Six inclined actuators carry a patient platform. This part connects the upper end of one actuator to the aluminium frame above. Datum: centre of the joint pin.

- Frame seat: 20 mm above the pin, 86 mm wide along the pin. Clearance holes for M6 screws from above at ±31 mm along the pin and ±13 mm across it; fixed 6 mm dowels at ±31 mm on the pin's line.
- Pin bushes: 13 mm outside, pressed in from both sides up to a 17 mm flange. Their flanges must seat 38 mm apart to locate the bearing's ball.
- Actuator eye: 9 mm thick, 15 mm radius, tilting 22° sideways. The 30 mm rod behind it begins 21 mm from the pin.
- Load: 5.4 kN along the actuator, 31° from level, push and pull.
- 900 a year.

Two cheeks under a plate load the pin on both sides. I mill them from C45 and ream both bush seats in line.

The tilted eye reaches 4.5 cos 22° + 15 sin 22° = 9.8 mm from the centre. Toward the rod it is longer: at the cheeks' lower corners, 10 cos 31° + 10 sin 31° = 13.7 mm from the pin along the actuator, it reaches 13.7 tan 22° + 4.5 / cos 22° = 10.4 mm. A 23 mm gap leaves 1.1 mm there, and 7.5 mm cheeks bring the outer faces to 38 mm. The roof is 16.5 mm above the pin, 1.5 mm over the eye. The cheeks end 10 mm from the pin, which keeps their corners about 1 mm clear of the tilted rod.

Each cheek is 20 mm wide. It takes 2.3 kN of level load, 9 mm below the plate: 2,300 x 9 / (7.5 x 20² / 6) = 41 MPa, plus 1,400 / (7.5 x 20) = 9 MPa from the upright load. Tilted 22°, the actuator also pushes 5,400 x sin 22° = 2,000 N along the pin. If one cheek takes all of that, it adds 2,000 x 9 / (20 x 7.5² / 6) = 96 MPa. The sum of 146 MPa is under half the yield point of C45, about 300 MPa.

The plate is 80 x 40 mm and 11 mm thick at its wings, where the M6 threads run right through. One dowel hole is round and the other a slot.

The part in build123d (millimetres):

```python
"""Clevis. Two cheeks under a plate."""

import math
from build123d import *

LEAD_IN = 0.5
SLIP, TIGHT = 0.02, 0.03  # reamed over size where a dowel slides in, and under size where a bush is pressed in
SLOT_PLAY, SLOT_SHIFT = 0.05, 1.5  # the second dowel of a pair stands in a slot
POINT = 118  # of a twist drill, degrees
UP = (0, 0, 1)
RIGHT = (1, 0, 0)
LEFT = (-1, 0, 0)
DOWEL_D = 6
CLEVIS_W, CLEVIS_L, CLEVIS_R, CLEVIS_TOP, CLEVIS_WING, CLEVIS_ROOF = 80, 40, 5, 20, 9, 16.5
CLEVIS_GAP, CHEEK, CHEEK_EDGE = 23, 7.5, 10  # CHEEK_EDGE: from the pin's centre line, downward and across the pin
CHEEK_X = CLEVIS_GAP / 2 + CHEEK
CLEVIS_BOLT_X, CLEVIS_BOLT_Y = 31, 13
CLEVIS_BOLTS = [(a * CLEVIS_BOLT_X, b * CLEVIS_BOLT_Y) for a in (-1, 1) for b in (-1, 1)]
CLEVIS_DOWELS = [(a * CLEVIS_BOLT_X, 0) for a in (-1, 1)]
JOINT_BUSH_D = 13


def at_z(spots, z):
    return [(x, y, z) for x, y in spots]


def holes(spots, normal, d, depth, lead=0, pointed=False):
    """Holes sunk against the normal of a face, with a 90 degree lead-in or countersink, and the drill's point."""
    top = (Align.CENTER, Align.CENTER, Align.MAX)
    with Locations(*[Plane(p, z_dir=normal) for p in spots]):
        Cylinder(d / 2, depth, align=top, mode=Mode.SUBTRACT)
        if lead:
            Cone(d / 2, d / 2 + lead, lead, align=top, mode=Mode.SUBTRACT)
        if pointed:
            with Locations((0, 0, -depth)):
                Cone(0, d / 2, d / 2 / math.tan(math.radians(POINT / 2)), align=top, mode=Mode.SUBTRACT)


def slot_sketch(spot, d, z=0, turn=90):
    """Slot for the second dowel of a pair, along the line between the two."""
    with BuildSketch(Plane.XY.offset(z)) as sketch:
        with Locations(spot):
            SlotCenterToCenter(2 * SLOT_SHIFT, d + SLOT_PLAY, rotation=turn)
    return sketch.sketch


def block(x0, x1, y0, y1, z0, z1, mode=Mode.ADD):
    with Locations((x0, y0, z0)):
        Box(x1 - x0, y1 - y0, z1 - z0, align=Align.MIN, mode=mode)


with BuildPart() as part:
    with BuildSketch(Plane.XY.offset(CLEVIS_WING)):
        RectangleRounded(CLEVIS_W, CLEVIS_L, CLEVIS_R)
    extrude(amount=CLEVIS_TOP - CLEVIS_WING)
    block(-CHEEK_X, CHEEK_X, -CHEEK_EDGE, CHEEK_EDGE, -CHEEK_EDGE, CLEVIS_WING)
    block(-CLEVIS_GAP / 2, CLEVIS_GAP / 2, -CLEVIS_L, CLEVIS_L, -CHEEK_EDGE, CLEVIS_ROOF, Mode.SUBTRACT)
    for normal in (LEFT, RIGHT):
        holes([(normal[0] * CHEEK_X, 0, 0)], normal, JOINT_BUSH_D - TIGHT, CHEEK, LEAD_IN)
    holes(at_z(CLEVIS_BOLTS, CLEVIS_TOP), UP, 6, CLEVIS_TOP - CLEVIS_WING)
    holes(at_z(CLEVIS_DOWELS[:1], CLEVIS_TOP), UP, DOWEL_D + SLIP, CLEVIS_TOP - CLEVIS_WING, LEAD_IN)
    extrude(slot_sketch(CLEVIS_DOWELS[1], DOWEL_D, CLEVIS_TOP, 0), CLEVIS_WING - CLEVIS_TOP, mode=Mode.SUBTRACT)

result = part.part
```
